- Product: a robot with swinging track arms. This wheel turns the belt round at an arm's tip; it isn't driven.
- Datum: wheel axis, the belt's edge nearest the hull, z away from the hull, mm.
- Belt: T10, 85 wide, 60 teeth round the wheel, V-guide 13 wide and 6.5 high along its middle.
- Hub: flange 85 diameter, z 4 to 9, with six M5 clearance holes on 72, first at 3°, screwed from the hull's side. Then 50 diameter to z 80, relieved between z 25 and 68.
- Main track's flange: up to z -23. Arm plate: from z 94.
- Belt pull 650 N at mid-width; 320 N from the ground.
- Stairs, rubble, grit and water.
- Eight a year.

The belt's pull should reach the hub directly and not through screws in plastic. A 50.2 mm sleeve therefore sits on both full-diameter ends of the hub, 28 mm in all, where 650 N gives under 0.5 MPa. The six M5 screws only hold the wheel along its axis, in heat-set brass inserts.

Sintered PA12 gives teeth, guide groove and hollow body in one piece at eight a year. The rim is 6 mm thick through its teeth and 3.15 mm under the gaps between them, on two 2.5 mm webs and six ribs. The ribs lie at the same angles as the screw bosses, so they run into them.

Each tooth gap has a slot beneath it, and the webs have windows, so grit is pressed through and doesn't lift the belt.

On the hull's side a dished disc closes the wheel, inside a rounded bead that reaches z -10. That leaves 13 mm to the main track. On the other side the flange ends at z 88, 6 mm from the arm plate.

The part in build123d (millimetres):

```python
"""Tip wheel. Closed toward the hull by a dished disc inside a rounded bead. Its sleeve sits on both ends of the hub, which takes the
belt's pull; the screws, in brass inserts, only hold it along the axle."""

import math
from build123d import *

X = Vector(1, 0, 0)
Z = Vector(0, 0, 1)


def sin(degrees):
    return math.sin(math.radians(degrees))


def cos(degrees):
    return math.cos(math.radians(degrees))


def circle_of(d, count, first=0):
    return [(d / 2 * cos(first + k * 360 / count), d / 2 * sin(first + k * 360 / count)) for k in range(count)]


def corners_of(length, width, x=0, y=0):
    return [(x + a * length / 2, y + b * width / 2) for a, b in ((1, 1), (-1, 1), (-1, -1), (1, -1))]


INSERTS = {3: (4, 6), 5: (6, 8), 6: (8, 12.7)}  # heat-set: thread, then hole and length
BELT_PITCH = 10
BELT_LAND = 1
BELT_TOOTH = 2.5
GUIDE_W, GUIDE_H, GUIDE_ANGLE, GUIDE_PLAY = 13, 6.5, 20, 0.5  # K13 V-guide along the middle of the belts' teeth
MAIN_TEETH, TIP_TEETH = 66, 60
MAIN_R, TIP_R = (n * BELT_PITCH / 2 / math.pi for n in (MAIN_TEETH, TIP_TEETH))
FLIPPER_W = 85
FLIPPER_X = 272
RIM, RIB, PULLEY_FLANGE = 6, 2.5, 3
GRIT_SLOT, GRIT_LAND, WEB_WINDOW = 4.4, 4, 34  # a slot under each tooth gap, the rim left at its ends, and the webs' windows
TIP_HUB_X, TIP_HUB_L, TIP_HUB_D, TIP_FLANGE_D, TIP_FLANGE_T = 276, 76, 50, 85, 5
TIP_RIBS = 180 / TIP_TEETH  # under a tooth
TIP_BOLTS = circle_of(72, 6, TIP_RIBS)


def rounded(corners):
    """A flat face through corners (x, y) or (x, y, radius)."""
    points, edges, marks = [Vector(c[0], c[1]) for c in corners], [], []
    for k, c in enumerate(corners):
        p, r = points[k], c[2] if len(c) > 2 else 0
        a, b = (points[k - 1] - p).normalized(), (points[(k + 1) % len(points)] - p).normalized()
        half = math.acos(max(-1, min(1, a.dot(b)))) / 2
        marks.append((p + a * (r / math.tan(half)), p + (a + b).normalized() * (r / math.sin(half) - r), p + b * (r / math.tan(half))) if r else (p, None, p))
    for (start, middle, end), following in zip(marks, marks[1:] + marks[:1]):
        if middle is not None:
            edges.append(Edge.make_three_point_arc(start, middle, end))
        if (following[0] - end).length > 1e-6:
            edges.append(Edge.make_line(end, following[0]))
    return Face(Wire(edges))


def slab(corners, z, thickness, mode=Mode.ADD, plane=Plane.XY):
    """Extrudes an outline from height z above a plane."""
    face = corners if isinstance(corners, Face) else rounded(corners)
    extrude(plane.offset(z) * face, amount=thickness, dir=plane.z_dir, mode=mode)


def pad(length, width, x=0, y=0, r=0):
    return [(a, b, r) for a, b in corners_of(length, width, x, y)]


def disc(d, x=0, y=0):
    return Face(Wire.make_circle(d / 2, Plane((x, y, 0))))


def spun(points, origin=(0, 0, 0), axis=Z):
    """The solid of an outline of (diameter, height) turned about an axis."""
    solid = Solid.revolve(Face(Wire.make_polygon([(d / 2, 0, z) for d, z in points])), 360, Axis.Z)
    return solid.moved(Location(Plane(origin, z_dir=axis)) if axis != Z else Location(origin))


def done(part):
    piece = part.part
    piece.table = getattr(part, "table", [])
    return piece


def for_inserts(points, z, side, m):
    """Printed holes for heat-set inserts, from height z; side: 1 upward, -1 downward."""
    hole, depth = INSERTS[m][0], INSERTS[m][1] + 3
    for x, y in points:
        slab(disc(hole, x, y), z - depth * (side < 0), depth, Mode.SUBTRACT)


def guide_flank(depth, play=0):
    """From a belt's middle to the flank of its V-guide, that deep under the roots of its teeth."""
    return GUIDE_W / 2 + play - depth * math.tan(math.radians(GUIDE_ANGLE))


def rim_bore(teeth):
    return teeth * BELT_PITCH / math.pi - 2 * (BELT_LAND + 0.05 + RIM)


def half_rim(teeth, width):
    """One half of a T10 rim, upward from the belt's middle, with a flank of the guide's groove and a flange; a tooth gap lies on +x.
    Grit is pressed out through the slots."""
    r, inner, edge = teeth * BELT_PITCH / 2 / math.pi, rim_bore(teeth) / 2, width / 2 + 0.5
    land, floor, slots = inner + RIM, r - BELT_LAND - BELT_TOOTH - 0.4, guide_flank(0, GUIDE_PLAY) + GRIT_LAND
    gap = [(land, -3.2), (floor, -2), (floor, 2), (land, 3.2)]
    with BuildPart() as rim:
        slab([(rho * cos(a), rho * sin(a)) for k in range(teeth) for rho, u in gap for a in [k * 360 / teeth + math.degrees(u / r)]], 0, edge)
        slab(disc(2 * r + 4), edge, PULLEY_FLANGE - 0.5)
        add(spun([(0, 0), (2 * land + 2, 0), (2 * land + 2, guide_flank(-1, GUIDE_PLAY)), (2 * inner, guide_flank(RIM, GUIDE_PLAY)), (2 * inner, width), (0, width)]), mode=Mode.SUBTRACT)
        with BuildSketch(Plane.XY.offset(slots)):
            with PolarLocations(land - RIM / 2, teeth):
                Rectangle(RIM + 1, GRIT_SLOT)
        extrude(amount=edge - GRIT_LAND - slots, mode=Mode.SUBTRACT)
    return rim.part


def toothed_rim(teeth, z, width, halves=(-1, 1)):
    """Under a belt that lies from z upward, or under one half of it."""
    half = half_rim(teeth, width)
    add([half.moved(Location(Plane((0, 0, z + width / 2), X, side * Z))) for side in halves])


def spokes(teeth, z, width, hub_d, first_rib, halves=(-1, 1)):
    """A web under the middle of each half of a rim carries the belt's pull to the sleeve, and six ribs keep it flat."""
    bore, mouth, middle = rim_bore(teeth), guide_flank(0, GUIDE_PLAY), z + width / 2
    windows = [Wire.make_circle(WEB_WINDOW / 2, Plane((x, y, 0))) for x, y in circle_of(bore - WEB_WINDOW - 16, 6, first_rib + 30)]
    for side in halves:
        slab(Face(Wire.make_circle(bore / 2 + 0.5), windows), middle + side * (mouth + width / 2) / 2 - RIB / 2, RIB)
    low, high = (middle + (side * width / 2 if side in halves else -side * mouth) for side in (-1, 1))
    ribs = [Pos(0, 0, low) * rounded(pad((bore - hub_d) / 2 + 1, RIB, (bore + hub_d) / 4)).rotate(Axis.Z, first_rib + 60 * k) for k in range(6)]
    extrude(ribs, high - low, Z)
    if len(halves) > 1:  # the floor of the guide's groove
        floor, toe = bore + 2 * (RIM - GUIDE_H - 1), guide_flank(RIM - 1, GUIDE_PLAY)
        slab(Face(Wire.make_circle(bore / 2 + 0.5), [Wire.make_circle(floor / 2 - RIB)]), middle - mouth - 1, 2 * mouth + 2)
        slab(Face(Wire.make_circle(bore / 2 + 1), [Wire.make_circle(floor / 2)]), middle - toe, 2 * toe, Mode.SUBTRACT)


face, outer, rim, recess = TIP_HUB_X + 1 - FLIPPER_X, TIP_R + 2, rim_bore(TIP_TEETH) / 2, TIP_FLANGE_D / 2 + 0.2
seat, end = TIP_HUB_X + TIP_FLANGE_T - FLIPPER_X, TIP_HUB_X + TIP_HUB_L - FLIPPER_X
with BuildPart() as wheel:
    slab(disc(TIP_HUB_D + 6), seat, end - seat)
    spokes(TIP_TEETH, 0, FLIPPER_W, TIP_HUB_D + 6, TIP_RIBS)
    add(spun([(0, -1), (2 * outer - 70, -1), (100, face + 2), (2 * recess + 3, seat + 1), (0, seat + 1)]), mode=Mode.SUBTRACT)
    with BuildSketch(Plane.XZ):
        with BuildLine():
            ThreePointArc((outer, -PULLEY_FLANGE), (outer - 16, -10), (outer - 32, -PULLEY_FLANGE))
            Polyline((outer - 32, -PULLEY_FLANGE), (outer - 35, -PULLEY_FLANGE), (50, face), (recess, face), (recess, seat), (TIP_HUB_D / 2, seat), (TIP_HUB_D / 2, seat + 3), (recess + 3, seat + 3), (51, face + 3), (outer - 30, -1.5))
            ThreePointArc((outer - 30, -1.5), (outer - 18, -6.5), (rim + 1, -PULLEY_FLANGE - 1))
            Polyline((rim + 1, -PULLEY_FLANGE - 1), (rim + 1, -PULLEY_FLANGE), (outer, -PULLEY_FLANGE))
        make_face()
    revolve(axis=Axis.Z)
    for x, y in TIP_BOLTS:
        slab(disc(2 * INSERTS[5][0] + 1, x, y), seat, INSERTS[5][1] + 6)
    slab(disc(TIP_HUB_D + 0.2), seat, end - seat, Mode.SUBTRACT)
    for_inserts(TIP_BOLTS, seat, 1, 5)
    toothed_rim(TIP_TEETH, 0, FLIPPER_W)

result = done(wheel)
```
